Thirteen of these go into each switch, 260,000 a year. Each is a fixed contact: it takes a soldered wire at the rim of an insulating stator and touches a moving blade further in. Radii are from the shaft axis, heights from the stator's face.

- Fixing: one 1.2 mm eyelet at 13.5 mm radius, with a 1.9 mm head.
- Blade: 0.4 mm thick, its near face at about 0.13 mm height. A ring out to 7.0 mm must not be touched. A tab out to 8.2 mm must be gripped on both faces with at least 0.7 N, entering from either side.
- Stator: below its face a notch 2.2 mm wide is free, from the bore at 5.7 mm radius, which the rotor fills, out to 11.1 mm. The rim is at 16.4 mm.
- A 4.5 mm spacer stands beside the clip at 13.1 mm radius, its centre 3.5 mm from the eyelet's.

The wire's end should stand up from the face, nearly along the shaft. Current 2 A, indoors.

Gripping both faces takes two springs, and one strip folded double gives both under a single eyelet. The fold is at the lug's tip. It is left open, at 0.27 mm radius to the strip's middle, to strain the brass less.

The strip is 0.2 mm half-hard brass C260, silver plated before stamping, with its grain running along the clip. Spring temper is too hard for the fold: its inside radius of 0.17 mm is less than the strip's thickness and stretches the outer face by about 37 %, so it would crack. Half-hard strip yields at about 360 MPa; the upper jaw, with 0.85 N at 4.0 mm from where it is 1.6 mm wide, reaches about 320 MPa. The modulus is the same in both tempers, and so is the grip. The pads lie from 7.5 to 7.95 mm, on the tab and 0.5 mm outside the ring. Wings at their sides lead the tab in from either direction.

The lower jaw dips into the notch and bends from its end, 3.15 mm from the pad. The upper one bends from the eyelet's head, 4.6 mm away, and is softer. The tab therefore parts them unequally, 0.11 and 0.27 mm, for an estimated 0.8 to 0.9 N each.

At the eyelet the strip narrows to 1.9 mm, which clears the spacer by 0.2 mm. It widens to 3.0 mm for the lug, bent up 80° just inside the rim, with a 2.3 × 1.3 mm eye for the wire.

The part in FreeCAD (millimetres):

```python
"""Bent clip."""

import math

import FreeCAD as App
import Part
from FreeCAD import Vector

EYELET_R = 13.5
EYELET_D = 1.2
EYELET_HOLE = 1.3
NOTCH_R = EYELET_R - 2 * EYELET_D  # leaves 1.75 mm of stator between notch and eyelet hole, so that setting the eyelet does not crack it
ROTOR_R = 5.5
FLOAT = 0.25
BLADE_T = 0.4
CLIP_T, LEAF_GAP, CLIP_BEND = 0.2, 0.02, 0.3  # half-hard C260 strip, its grain along the clip
FOLD_R, FOLD_ANGLE = 0.27, 184  # an open fold, so that half-hard brass does not crack
LUG_R, LUG_L, LUG_W, EYE_L, EYE_W = 15.7, 4.0, 3.0, 2.3, 1.3
EYES_AT = 4.45, 4.25  # along the lower and the upper leaf, from the eyelet
BENT = 80
RAISED = 45
WAIST_W, JAW_W, JAW_NECK = 1.9, 1.6, 0.65
HUMP_R, CREST_R, HUMP_H = 11.9, 10.8, 1.4
SHORT, LONG = 7.5, 6.15  # where the pads begin: on the tab's path, as here, or on the ring, for a sister clip, the common
SLIDE = {SHORT: 0.8, LONG: 1.4}  # how far a clip is pushed in over the blade's rim
DIP_L, DIP_H, DIP_CLEAR = 0.8, 0.45, 0.4  # the lower jaw dips far enough from its notch's end to slide in
PAD_L, PAD_LAND, PAD_W, WING_W, WING_H = 0.45, 0.13, 0.9, 0.45, 0.4
JOG_L, JOG_H, FLARE = 0.45, 0.35, 0.25  # behind its pad a jaw steps clear of the blade; a common's tips are flared
UPPER, LOWER = 1, -1
OPENING = {UPPER: 0.27, LOWER: 0.11}  # how far the blade parts the shut jaws; the lower one is the stiffer
LEAF_Z = {LOWER: CLIP_T / 2, UPPER: 1.5 * CLIP_T + LEAF_GAP}


def spoke(r, angle):
    return Vector(r * math.cos(math.radians(angle)), r * math.sin(math.radians(angle)), 0)


def bent_line(*points):
    """The edges of a line through the points, rounded at every bend."""
    points = [Vector(*p) for p in points]
    edges, start = [], points[0]
    for before, corner, after in zip(points, points[1:], points[2:]):
        back, on = (before - corner).normalize(), (after - corner).normalize()
        inward, half_angle = (back + on).normalize(), back.getAngle(on) / 2
        setback = CLIP_BEND / math.tan(half_angle)
        middle = corner + inward * (CLIP_BEND / math.sin(half_angle) - CLIP_BEND)
        arc_start, arc_end = corner + back * setback, corner + on * setback
        edges.append(Part.LineSegment(start, arc_start).toShape())
        edges.append(Part.Arc(arc_start, middle, arc_end).toShape())
        start = arc_end
    return [*edges, Part.LineSegment(start, points[-1]).toShape()]


def strip(edges, placement, depth):
    """Sheet brass that follows the edges, drawn flat, extruded and put in its place."""
    pieces = []
    for edge in edges:
        first, last = edge.ParameterRange
        near, far = [
            [
                edge.valueAt(u) + edge.tangentAt(u).cross(Vector(0, 0, 1)) * side
                for u in (first, (first + last) / 2, last)
            ]
            for side in (-CLIP_T / 2, CLIP_T / 2)
        ]
        if isinstance(edge.Curve, Part.Line):
            outline = Part.makePolygon([near[0], near[2], far[2], far[0], near[0]])
        else:
            outline = Part.Wire([
                Part.Arc(*near).toShape(),
                Part.LineSegment(near[2], far[2]).toShape(),
                Part.Arc(far[2], far[1], far[0]).toShape(),
                Part.LineSegment(far[0], near[0]).toShape(),
            ])
        pieces.append(Part.Face(outline).extrude(Vector(0, 0, depth)))
    body = pieces[0].multiFuse(pieces[1:]).removeSplitter()
    body.Placement = placement
    return body


def pad_height(reach, side):
    """The middle of a jaw's pad: short jaws are drawn shut, long ones as they sit on the ring."""
    on_blade = FLOAT / 2 + BLADE_T / 2 + side * (BLADE_T + CLIP_T) / 2
    return on_blade - side * OPENING[side] if reach == SHORT else on_blade


def jaw_line(reach, side):
    """The middle of a jaw's strip in (r, z), from its tip to the eyelet."""
    pad, leaf, toe, heel = pad_height(reach, side), LEAF_Z[side], reach - PAD_LAND, reach + PAD_L + PAD_LAND
    tip = [(toe - FLARE, pad + side * FLARE), (toe, pad)] if reach == LONG else [(reach, pad)]
    dip = NOTCH_R - DIP_CLEAR - SLIDE[reach]
    root = [(CREST_R, HUMP_H), (HUMP_R, leaf)] if side == UPPER else [(dip - DIP_L, -DIP_H), (dip, leaf)]
    return bent_line(*tip, (heel, pad), (heel + JOG_L, pad + side * JOG_H), *root, (EYELET_R, leaf))


def folded_line(lug, length):
    """The middle of a lug's strip in (r, z): from the eyelet out to the fold, and back."""
    low, high = LEAF_Z[LOWER], LEAF_Z[UPPER]
    tip = Vector(LUG_R, low, 0) + spoke(length, lug)
    centre = tip + spoke(FOLD_R, lug + 90)
    middle = centre + spoke(FOLD_R, lug - 90 + FOLD_ANGLE / 2)
    end = centre + spoke(FOLD_R, lug - 90 + FOLD_ANGLE)
    back = spoke(1, lug + FOLD_ANGLE)
    knee = end + back * ((high - end.y) / back.y)
    return [
        *bent_line((EYELET_R, low), (LUG_R, low), tip),
        Part.Arc(tip, middle, end).toShape(),
        *bent_line(end, knee, (EYELET_R, high)),
    ]


def line_length(edges):
    return sum(edge.Length for edge in edges)


def point_along(edges, distance):
    """The point at a distance along the edges, and the direction there."""
    for edge in edges:
        if distance <= edge.Length:
            break
        distance -= edge.Length
    u = edge.getParameterByLength(distance)
    return edge.valueAt(u), edge.tangentAt(u)


def lug_line(lug):
    """Lugs of every angle take the same length of strip, so one die serves them all."""
    spare = line_length(folded_line(RAISED, LUG_L)) - line_length(folded_line(lug, LUG_L))
    return folded_line(lug, LUG_L + spare / 2)


def wing_line(reach, side):
    """The middle of the strip across a pad, in (y, z): its wings lead the blade in."""
    z, edge = pad_height(reach, side), PAD_W / 2 + WING_W
    return bent_line((-edge, z + side * WING_H), (-PAD_W / 2, z), (PAD_W / 2, z), (edge, z + side * WING_H))


def clip_widths(reach):
    """A clip's half width along its radius: neck, jaw, a waist that clears the spacers, lug."""
    return [(reach + PAD_L + 0.8, JAW_NECK / 2), (reach + PAD_L + 1.7, JAW_W / 2), (HUMP_R, JAW_W / 2),
            (HUMP_R + 0.5, WAIST_W / 2), (EYELET_R + 0.4, WAIST_W / 2), (EYELET_R + 1, LUG_W / 2)]


reach = SHORT
lug = BENT

half, line = [(ROTOR_R, JAW_NECK / 2), *clip_widths(reach), (LUG_R + 2 * LUG_L, LUG_W / 2)], lug_line(lug)

upright = App.Placement(Vector(0, LUG_W / 2, 0), App.Rotation(Vector(1, 0, 0), 90))  # (r, z) to XZ
clip = strip([*jaw_line(reach, LOWER), *line, *jaw_line(reach, UPPER)], upright, LUG_W)

corners = [Vector(r, -y, -2 * LUG_L) for r, y in half] + [Vector(r, y, -2 * LUG_L) for r, y in half[::-1]]
blank = Part.Face(Part.makePolygon([*corners, corners[0]])).extrude(Vector(0, 0, 4 * LUG_L))
blank = blank.cut(Part.makeCylinder(EYELET_HOLE / 2, 4 * LUG_L, Vector(EYELET_R, 0, -2 * LUG_L)))
clip = clip.common(blank)

eye_depth = CLIP_T / 2 + LEAF_GAP
eye = Part.makeBox(EYE_L, EYE_W, 2 * eye_depth, Vector(-EYE_L / 2, -EYE_W / 2, -eye_depth))
eye = eye.makeFillet(0.4, [e for e in eye.Edges if abs(e.tangentAt(e.FirstParameter).z) > 0.5])
for distance in (EYES_AT[0], line_length(line) - EYES_AT[1]):
    at, along = point_along(line, distance)
    eye.Placement = App.Placement(
        Vector(at.x, 0, at.y), App.Rotation(Vector(1, 0, 0), Vector(along.x, 0, along.y))
    )
    clip = clip.cut(eye)

across = App.Placement(Vector(reach, 0, 0), App.Rotation(Vector(1, 1, 1), 120))  # (y, z) to YZ
for side in (UPPER, LOWER):
    clip = clip.fuse(strip(wing_line(reach, side), across, PAD_L))

result = clip.removeSplitter()
Part.show(result)
```
